A robot arm's elbow spindle has two bearings, and this piece holds the second one, inside the forearm. It stands on two M3 standoffs, 7 mm above the upper arm's plate; from the elbow axis they lie at (2.1, 13.1) and (11.9, 6.0) mm. The forearm's two sides turn past it, with their inner faces 5.8 and 13.8 mm above that same plate. A 5 mm hexagon standoff joins those sides and swings past this piece's edge, 12.7 mm from the elbow axis, from (3.3, -12.3) to (12.6, -1.6) mm, and on to (12.7, -1.2) mm when the elbow runs 2 degrees further, onto its stop. The bearing is 4 x 10 x 4 mm with a 0.8 mm flange, on the side away from the plate. Another bearing fixes the spindle lengthwise, so this one must be free to shift by 0.5 mm. Across the axis it carries 150 N at the elbow servo's steady rating near the straight end, and 450 N if that servo stalls there. Build 1,000 a year.

The room is 8 mm between two moving plates, and the load sits beside its supports, not between them. A flat 4 mm plate of 6061-T6, laser-cut and drilled, is stiff enough and leaves 1.2 mm to one forearm side and 2.8 mm to the other.

The bearing's seat is reamed to 10.02 mm, a sliding fit. The flange can stand 0.5 mm off the plate, so 2.4 mm of the seat, past its 0.3 mm lead-in, still holds the bearing. At 450 N the seat sees 450 / (10 x 2.4) = 19 MPa, which is little. The bearing is the weak point, since a stall there exceeds its static rating.

The standoff holes are 3.2 mm, so the plate can settle where the spindle leads it before its screws are tightened. At least 2 mm of metal stays round the seat. The outline is notched, with three further 3.2 mm holes. It clears the forearm's own standoff by 0.5 mm at the end of the working swing, but by only 0.07 mm at the elbow's stop, and the play in the screw holes can use that up. The edge from (9, 1.2) to (17, 2.6) must move to (9, 1.7) and (17, 3.1), which leaves 0.5 mm at the stop and 2.2 mm of metal beside the nearer standoff hole.

The part in OpenSCAD (millimetres):

```openscad
// Elbow stay. The notched plate between the forearm's sides, with the elbow's second bearing.
//
// The origin is on the elbow axis. z points towards the upper arm's plate: the bearing's flange is at z = 0, the standoffs at z = 4.

$fn = 96;
eps = 0.01;

PLATE = 4;
FREE_M3 = 3.2;  // clearance hole
PIVOT_BEARING = [4, 10, 4, 11.6, 0.8];  // MF104ZZ: bore, outside, width, flange, flange width
PRESS = 0.01;  // radial play of the bearing's seat
LEAD_IN = 0.3;  // chamfer of the bearing's seat
STAY_FIT = PIVOT_BEARING[1] + 2 * PRESS;
STAY_CIRCLE = 13.3;
STAY_ANGLES = [81, 27];
// x, y, corner radius
STAY = [
    [-7.5, -3, 4], [-1, -8.3, 4], [6, -5.5, 3], [9, 1.2, 1.5], [17, 2.6, 1], [21.5, 7, 1],
    [20, 11, 1], [16.5, 11.5, 1], [14, 14.5, 1], [15, 17.5, 1], [11, 20.5, 1],
    [7.5, 17.8, 1], [-1, 17.8, 1], [-3, 16.3, 1], [-8, 16, 3], [-10, 10.5, 3], [-7.5, 5, 3]
];
STAY_HOLES = [[18, 7.6], [11, 16.3], [-5.5, 12.3]];
STAY_POSTS = [for (a = STAY_ANGLES) STAY_CIRCLE * [cos(a), sin(a)]];

function xy(row) = [row[0], row[1]];

// The arc that rounds the corner p between its neighbours.
function corner(p, previous, next, radius) =
    let (
        before = previous - p,
        after = next - p,
        a = before / norm(before),
        b = after / norm(after),
        half = acos(max(-1, min(1, a * b))) / 2,
        run = min(radius / tan(half), 0.48 * norm(before), 0.48 * norm(after)),
        r = run * tan(half),
        centre = p + (a + b) / norm(a + b) * run / cos(half),
        start = p + a * run - centre,
        from = atan2(start[1], start[0]),
        sweep = -sign(cross(a, b)) * (180 - 2 * half),
        steps = max(2, ceil($fn * abs(sweep) / 360))
    )
    [for (i = [0 : steps]) centre + r * [cos(from + sweep * i / steps), sin(from + sweep * i / steps)]];

// A closed outline through the rows, each corner rounded to its radius.
module outline(rows) {
    n = len(rows);
    polygon([
        for (k = [0 : n - 1])
            each corner(xy(rows[k]), xy(rows[(k + n - 1) % n]), xy(rows[(k + 1) % n]), rows[k][2])
    ]);
}

module holes(points, diameter) {
    for (p = points)
        translate(p) circle(d = diameter);
}

// Reamed through the plate, with a lead-in on the side of the bearing's flange.
module bearing_seat(diameter, thickness) {
    translate([0, 0, -eps])
        cylinder(d = diameter, h = thickness + 2 * eps);
    translate([0, 0, -eps])
        cylinder(r1 = diameter / 2 + LEAD_IN + eps, r2 = diameter / 2 - eps, h = LEAD_IN + 2 * eps);
}

module stay() {
    difference() {
        linear_extrude(PLATE)
            difference() {
                outline(STAY);
                holes(concat(STAY_POSTS, STAY_HOLES), FREE_M3);
            }
        bearing_seat(STAY_FIT, PLATE);
    }
}

stay();
```
